Two equal bushes hold the ends of a fixed gear pin in an aluminium servo case. Heights are from the seat face round each hole.

- Hole in the case: 3.2 mm across and 1.8 mm deep. On one side the seat face lies in a recess 4.6 mm across.
- Pin: 2 mm, hardened and ground, with 0.2 mm chamfers. It is pushed in by hand and ends at most 0.1 mm short of the bottom of the hole.
- Steel gears turn against the bush at 0.6 mm, at up to 3,100 rpm, with light thrust and in grease.
- Side load up to 400 N at stall.
- 6,000 a year.

Hardened steel gears would wear into bare aluminium, so each bush has a flange as a thrust face: 0.6 mm thick and 4.4 mm across, which also drops into the recess. I make it in phosphor bronze, which runs well against hard steel in grease. A round part of this size is turned complete from bar.

The shank is 3.23 mm, pressed 0.03 mm tight, and 1.7 mm long, so it stops 0.1 mm short of the bottom and the flange seats properly. The press closes the bore by about 0.015 mm. I bore it to 2.03 mm, and the pin still slides in by hand.

After the lead-in and the pin's chamfer, at least 1.8 mm of bore carries the load: 400 N / (2 x 1.8 mm) is about 110 MPa, on a pin that stands still. A 0.3 mm lead-in at the flange guides the pin, and a chamfer on the shank starts the press.

CAD program (OpenSCAD, mm):

```openscad
// Centre bush.

$fn = 96;

LEAD_IN = 0.3;
SMALL_LEAD_IN = 0.2;  // the small one where a thin wall or a short land leaves no more
CENTRE_PIN_D = 2;
CENTRE_PIN_PLAY = 0.03;
BUSH_D = 3.2;
BUSH_L = 1.7;
BUSH_FLANGE_D = 4.4;
BUSH_PRESS = 0.03;
CENTRE_FLANGE_H = 0.6;

CENTRE_BORE = CENTRE_PIN_D + CENTRE_PIN_PLAY;

// Flange from z = 0, then the shank; the pin enters at the flange.
module bush(bore_d, flange_h) {
    bore = bore_d / 2;
    r = (BUSH_D + BUSH_PRESS) / 2;
    end = flange_h + BUSH_L;

    rotate_extrude()
        polygon([
            [bore + LEAD_IN, 0],
            [BUSH_FLANGE_D / 2, 0],
            [BUSH_FLANGE_D / 2, flange_h],
            [r, flange_h],
            [r, end - SMALL_LEAD_IN],
            [r - SMALL_LEAD_IN, end],
            [bore, end],
            [bore, LEAD_IN]
        ]);
}

bush(CENTRE_BORE, CENTRE_FLANGE_H);
```
